Design the arm that carries one motor of a racing quadcopter. Take x outward from the inner bolt, in mm.

- Plates grip the arm above and below out to x 18. M3 bolts pass through at x 0 and x 13. The inner bolt also holds the electronics, so the arm must come off with that bolt only slackened.
- The motor, 27.9 across, stands on top at x 91.5. It has four M3 threads, 3.2 deep, at 45° to the arm: two on a 16 circle, two on a 19 circle. Some spares are turned by 90°. The shaft ends 0.6 below the motor's face; its 6 mm clip lies just inside that face.
- A controller, 30 × 13.5, lies on top, centred at x 33.5.

The motor lifts with 10 N. In a crash the arm takes the knocks that get past the blades, and should bend, not splinter. We need 4,000 a year of this hand.

I choose 7075-T6 sheet, 4 mm thick, because it bends before it breaks. The outline is laser-cut and the underside milled. The arm is 15 mm wide, enough to seat the controller. At the outer bolt hole, 10 N gives 10 × 78.5/(11.8 × 4²/6) = 25 MPa, so crashes have a large reserve.

The root is a fork, 3.2 mm wide and open inward: with the outer bolt out, the arm slides off the slackened inner one.

Bending falls toward the motor, so a pocket 3 mm deep widens from 4.4 to 11.2 mm on the way out. It saves about 3 g.

The motor pad is 30 mm across. Each of its four slots spans both hole circles, so either motor position fits. A recess leaves a 2 mm floor and sinks the screw heads. The 7 mm centre hole clears the shaft and clip. Beyond the pad, a hooked bumper with a 5 mm hole reaches some 12 mm past the motor and meets obstacles before it.

The part in CadQuery (millimetres):

```python
"""Arm."""

from math import cos, radians, sin, sqrt
import cadquery as cq

M3_CLEAR = 3.2
ARM_T = 4
ARM_L, ARM_W, ARM_BOLT_X = 91.5, 15, 13
ARM_ROOT, FORK_MOUTH_R = 8, 1  # the root runs on inward past the inner bolt, between the plates
PAD_R, PAD_BLEND, PAD_HOLE_D = 15, 20, 7
SLOT_W, PAD_RECESS_R, PAD_FLOOR = 3.4, 13, 2  # the motor's screws lie sunk in the pad's underside
POCKET_ENDS, POCKET_FLOOR = ((27, 2.2), (70, 5.6)), 1  # x and radius: the pocket under the arm widens as the bending falls off
BUMPER_TIP, BUMPER_TIP_R, BUMPER_HOLE, BUMPER_HOLE_D = (119, 1.5), 1.5, (109, 3.3), 5
MOTOR_HOLES, MOTOR_CLOCK = (16, 19), 45  # the standard 16 x 19 cross of M3 holes


def polar(r, angle):
    return r * cos(radians(angle)), r * sin(radians(angle))


def round_corners(sketch, corners):
    """Rounds the sketch's corner nearest to each (x, y, radius)."""
    for x, y, r in corners:
        sketch.reset().vertices(cq.selectors.NearestToPointSelector((x, y, 0))).fillet(r)
    return sketch.reset()


def pocket_outline():
    """The pocket under an arm: two round ends, and the straight flanks that touch both."""
    (x0, r0), (x1, r1) = POCKET_ENDS
    lean = (r1 - r0) / (x1 - x0)
    (left0, right0), (left1, right1) = [
        [(x - lean * r, side * r * (1 - lean ** 2) ** 0.5) for side in (1, -1)] for x, r in POCKET_ENDS
    ]
    return (
        cq.Workplane("XY")
        .moveTo(*left0)
        .threePointArc((x0 - r0, 0), right0)
        .lineTo(*right1)
        .threePointArc((x1 + r1, 0), left1)
        .close()
    )


def on_pad(angle):
    x, y = polar(PAD_R, angle)
    return ARM_L + x, y


pad_start = ARM_L - sqrt(PAD_R ** 2 - (ARM_W / 2) ** 2)  # where the arm's flanks meet the pad
outline = (
    cq.Workplane("XY")
    .moveTo(-ARM_ROOT, -ARM_W / 2)
    .lineTo(pad_start, -ARM_W / 2)
    .threePointArc(on_pad(-90), on_pad(-42))
    .tangentArcPoint(BUMPER_TIP, relative=False)  # the bumper hooks to one side
    .moveTo(-ARM_ROOT, -ARM_W / 2)
    .lineTo(-ARM_ROOT, ARM_W / 2)
    .lineTo(pad_start, ARM_W / 2)
    .threePointArc(on_pad(120), on_pad(88))
    .tangentArcPoint(BUMPER_TIP, relative=False)
    .wire()
    .val()
)
profile = round_corners(
    cq.Sketch().face(outline),
    [(x, side * ARM_W / 2, r) for x, r in ((-ARM_ROOT, 3), (pad_start, PAD_BLEND)) for side in (1, -1)]
    + [(*BUMPER_TIP, BUMPER_TIP_R)],
)
arm = cq.Workplane("XY").placeSketch(profile).extrude(ARM_T)

# The root is a fork: with the outer bolt out, a broken arm slides off the slackened inner bolt
arm = (
    arm.pushPoints([(-ARM_ROOT, 0)])
    .slot2D(2 * ARM_ROOT + M3_CLEAR, M3_CLEAR)
    .cutThruAll()
    .edges("|Z")
    .edges(cq.selectors.BoxSelector((-ARM_ROOT - 1, -M3_CLEAR, -1), (-ARM_ROOT + 1, M3_CLEAR, ARM_T + 1)))
    .fillet(FORK_MOUTH_R)
)

arm = (
    arm.pushPoints([(ARM_BOLT_X, 0)])
    .circle(M3_CLEAR / 2)
    .cutThruAll()
    .pushPoints([BUMPER_HOLE])
    .circle(BUMPER_HOLE_D / 2)
    .cutThruAll()
    .pushPoints([(ARM_L, 0)])
    .circle(PAD_HOLE_D / 2)  # clears the motor's clip
    .cutThruAll()
    .center(ARM_L, 0)
    .polarArray(sum(MOTOR_HOLES) / 4, MOTOR_CLOCK, 360, 4)
    .slot2D((MOTOR_HOLES[1] - MOTOR_HOLES[0]) / 2 + SLOT_W, SLOT_W)
    .cutThruAll()
    .pushPoints([(0, 0)])
    .circle(PAD_RECESS_R)
    .cutBlind(ARM_T - PAD_FLOOR)
)

result = arm.cut(pocket_outline().extrude(ARM_T - POCKET_FLOOR))
```
